A syringe pump's motor hangs behind an upright lead screw and drives it by a belt. Design the part that joins the motor to the screw's bearing block. In mm from the screw's axis and the block's top, x right, y back:

- Block: four M3 threads at x ±11.5, y ±11.5.
- Wave spring in its bore, 17 to 22 across: held down against 80 N. A nut, 15 across and 2.4 up, turns inside.
- Motor, NEMA 17: face at 0, axis y 73.6, pilot 22, M3 threads 4.5 deep on a 31 square. It slides 5 forward and 1.5 back.
- Pulleys from 5 up; belt 15.5 up, 52 N plus pretension.
- Home sensor, on top: x -20.5, y 16.5, M3 y 7/26; its 6.4×12 fork hangs through.

Room: x -35 to 24, y -31 to 99. Lead the motor's heat away. 1,000 a year.

Everything this part holds lies on one flat face or the other, so a flat plate does the job. I laser cut it from 4 mm 5052 aluminium, which leads the motor's heat into the block and needs no tool.

The thickness leaves 1 mm under the pulleys. An 8 mm long M3 screw then reaches 4 mm into the motor, whose threads are 4.5 mm deep.

The belt's 52 N acts 13.5 mm above the plate's middle, which makes 700 N mm. Across the motor's opening 27.5 mm of width is left: 700 / (27.5 x 4² / 6) = 9.5 MPa at most, so there is ample room for pretension.

A 17 mm hole clears the turning nut by 1 mm, and its rim covers the wave spring. The pilot's opening and the four motor holes are slots, so the motor can slide 6.5 mm for the belt. The outline is 50 x 116 mm.

The part in CadQuery (millimetres):

```python
"""Motor deck. Lies flat on the block, over the wave spring, and leads the motor's heat off; the motor slides in its slots to tension the belt.
x = 0 is the screw's axis and z = 0 the block's top, but y runs from the pump's front face, 43 in front of the screw's axis."""

import cadquery as cq

CLEAR = {1.6: 1.8, 3: 3.4, 4: 4.5}
PLATE_T = 12
RAIL_SINK = 1
RUNNER_TOP = 13
RAIL_Y = PLATE_T - RAIL_SINK
CARRIAGE_Y = (RAIL_Y + RUNNER_TOP, 59)
SCREW_Y, MOTOR_Y = 43, 116.6
WAVE_BORE = 17
DECK_T = 4
DECK_X = (-28, 22)
DECK_Y = (24, 140)
DECK_SCREWS = [(x, SCREW_Y + y) for y in (-11.5, 11.5) for x in (-11.5, 11.5)]
MOTOR_PILOT = 22
MOTOR_PCD = 31
MOTOR_HOLES = [(x * MOTOR_PCD / 2, y * MOTOR_PCD / 2) for y in (-1, 1) for x in (-1, 1)]
BELT_SLACK = (-5, 1.5)  # the motor slides forward until the belt lifts over the flanges
SENSOR_HOLES = (-9.5, 9.5)
SENSOR_WINDOW = (13.5, 8)
VANE_T = 1
VANE_X = -20.5
HOME_Y = CARRIAGE_Y[1] + VANE_T / 2


def panel(xs, ys, r):
    """A plate between two x and two y, with corners of radius r."""
    return (
        cq.Workplane("XY", origin=(sum(xs) / 2, sum(ys) / 2, 0))
        .rect(xs[1] - xs[0], ys[1] - ys[0])
        .extrude(DECK_T)
        .edges("|Z")
        .fillet(r)
    )


slide = BELT_SLACK[1] - BELT_SLACK[0]
slot_y = MOTOR_Y + sum(BELT_SLACK) / 2
window = panel(
    (VANE_X - SENSOR_WINDOW[1] / 2, VANE_X + SENSOR_WINDOW[1] / 2),
    (HOME_Y - SENSOR_WINDOW[0] / 2, HOME_Y + SENSOR_WINDOW[0] / 2),
    1.5,
)

result = (
    panel(DECK_X, DECK_Y, 3)
    .cut(window)
    .faces(">Z")
    .workplane(origin=(0, 0, 0))
    .pushPoints([(0, SCREW_Y)])
    .hole(WAVE_BORE)
    .pushPoints(DECK_SCREWS)
    .hole(CLEAR[3])
    .pushPoints([(0, slot_y)])
    .slot2D(slide + MOTOR_PILOT + 0.5, MOTOR_PILOT + 0.5, 90)
    .cutBlind(-DECK_T)
    .pushPoints([(x, slot_y + y) for x, y in MOTOR_HOLES])
    .slot2D(slide + CLEAR[3], CLEAR[3], 90)
    .cutBlind(-DECK_T)
    .pushPoints([(VANE_X, HOME_Y + y) for y in SENSOR_HOLES])
    .hole(3)
)
```
